Ions in a mass spectrometer are pushed down a flight tube and come back up to a detector. Pusher and detector need a common base at the tube's mouth.

Measure from the tube's axis, with y toward the detector.

- The base lies on a flat floor round a 170 mm bore, in a chamber 220 mm square with corners of 40 mm radius. Four M4 screws enter the floor at radius 93 mm, on the diagonals.
- Pusher, 64 mm square and centred at y −45 mm: a 46 mm clear opening for ions, and four M4 screws at the corners of a 52 mm square.
- Detector, 66 mm across its flange and centred at y +45 mm: its sensitive face is 40 mm across. Three M3 × 8 screws, evenly spaced at radius 29 mm with one toward the pusher, pass through its 4 mm flange.
- The pump sits above and the tube below, so gas must get past.
- Pusher and detector weigh about 0.3 kg and must stand level with each other.
- High vacuum; 150 a year.

One flat disc carries both pusher and detector, so they share a reference face and can't tilt against each other. It is laser-cut from 4 mm stainless 316, then tapped. No bend or milled pocket is needed.

The disc is 204 mm across. It rests on a ring 17 mm wide round the 170 mm bore and keeps 8 mm from the chamber's walls. Four 4.5 mm holes take the fixing screws.

Two 46 mm openings stand 90 mm apart. One matches the pusher's; the other is wider than the detector's 40 mm face, so its edge shades no ions.

Without further holes the disc would nearly close the tube off from its pump. Two 44 mm holes, 60 mm to either side of the axis, add about 3,000 mm² and lie clear of both pusher and detector.

The thickness gives an M4 screw 4 / 0.7, or nearly six, turns of thread. The detector's M3 screws end flush with the underside.

The model, in CadQuery:

```python
"""Optics plate."""

import cadquery as cq

DRIFT = 45

result = (
    cq.Workplane("XY")
    .circle(204 / 2)
    .extrude(4)
    # optics screws
    .faces(">Z")
    .workplane(origin=(0, 0, 0))
    .polarArray(93, 45, 360, 4)
    .hole(4.5)
    # drift openings
    .faces(">Z")
    .workplane(origin=(0, 0, 0))
    .pushPoints([(0, -DRIFT), (0, DRIFT)])
    .hole(46)
    # pusher posts
    .faces(">Z")
    .workplane(origin=(0, -DRIFT, 0))
    .polarArray(26 * 2**0.5, 45, 360, 4)
    .hole(4)
    # detector screws
    .faces(">Z")
    .workplane(origin=(0, DRIFT, 0))
    .polarArray(29, 30, 360, 3)
    .hole(3)
    # side openings
    .faces(">Z")
    .workplane(origin=(0, 0, 0))
    .pushPoints([(-60, 0), (60, 0)])
    .hole(44)
)
```
